Gas displaced from a flask has to get from the funnel's drip chamber up to a valve beside the vessel. This piece links the two. Positions are distance from the funnel's axis and height above its lower tip, all in one upright plane.

- Lower port: 18.8 mm out, 61.3 mm up, pointing outward and 20° upward.
- Valve stem: 36.5 mm out, 159 mm up, pointing straight down.

Both ends are borosilicate 3.3, 8 mm outside and 5 mm bore, and the connections are permanent and made in the flame. Flow is at most 3 mL/s, driven by a few centimetres of liquid. Condensed vapour has to run back to the flask. It sees vacuum, solvent and acid vapour, and 130 °C. We need 400 a year.

Both ends are given as 8 mm borosilicate tube with a 5 mm bore, so I carry the same tube through: 8 × 1.5 mm in borosilicate 3.3, cut, bent hot and fused at both ends. At 3 mL/s the gas moves at 3000 / 19.6 = 150 mm/s, so the bore costs no useful pressure.

One 70° bend turns the 20° slope into the upright. There is no level stretch or dip, and condensate drains back.

The bend radius is the free choice. At 1.5 diameters, 12 mm, the tube can still be bent without flattening, but a wider bend is easier to keep round. Above about 27 mm the bend would run into the lower port. I take 20 mm. That leaves 4.8 mm of straight tube at the lower end, so the seal is made on a round section, and 77 mm of straight tube up to the valve.

The model, in build123d:

```python
"""Lower arm. The origin is the centre of the lower port's end; X runs out along the port, 20° above level, and the tube bends toward Y, up to the valve."""

from math import cos, radians, tan
from build123d import *

ARM_COCK_Z = 177
LOWER_PORT_Z = 54.5  # where the port's axis meets the funnel's; the port ends LOWER_PORT_L farther out
ARM_X, ARM_SLOPE = 36.5, 20
TUBE_R, BORE_R = 4, 2.5  # 8 x 1.5 tube
LOWER_PORT_L = 20
LOWER_BEND_R = 20
STEM_L = 18


def arm_path(port_l, bend_r, rise, side):
    """From a port's end, round one bend, to a stem that lies rise above the point where the port's axis meets the funnel's."""
    slope, turn = radians(ARM_SLOPE), 90 - ARM_SLOPE
    cut = bend_r * tan(radians(turn / 2))
    return [ARM_X / cos(slope) - port_l - cut, (side * turn, bend_r), rise - ARM_X * tan(slope) - cut]


LOWER_ARM = arm_path(LOWER_PORT_L, LOWER_BEND_R, ARM_COCK_Z - STEM_L - LOWER_PORT_Z, 1)
path = LOWER_ARM
radius = TUBE_R
bore = BORE_R
start = (0, 0, 0)

with BuildPart() as part:
    with BuildLine() as line:
        at, way = Vector(start), Vector(1, 0, 0)
        for step in path:
            edge = JernArc(at, way, step[1], step[0]) if isinstance(step, tuple) else Line(at, at + way * step)
            at, way = edge @ 1, edge % 1
    with BuildSketch(Plane(start, z_dir=(1, 0, 0))):
        Circle(radius)
        if bore:
            Circle(bore, mode=Mode.SUBTRACT)
    sweep(path=line.wire())

result = part.part
```
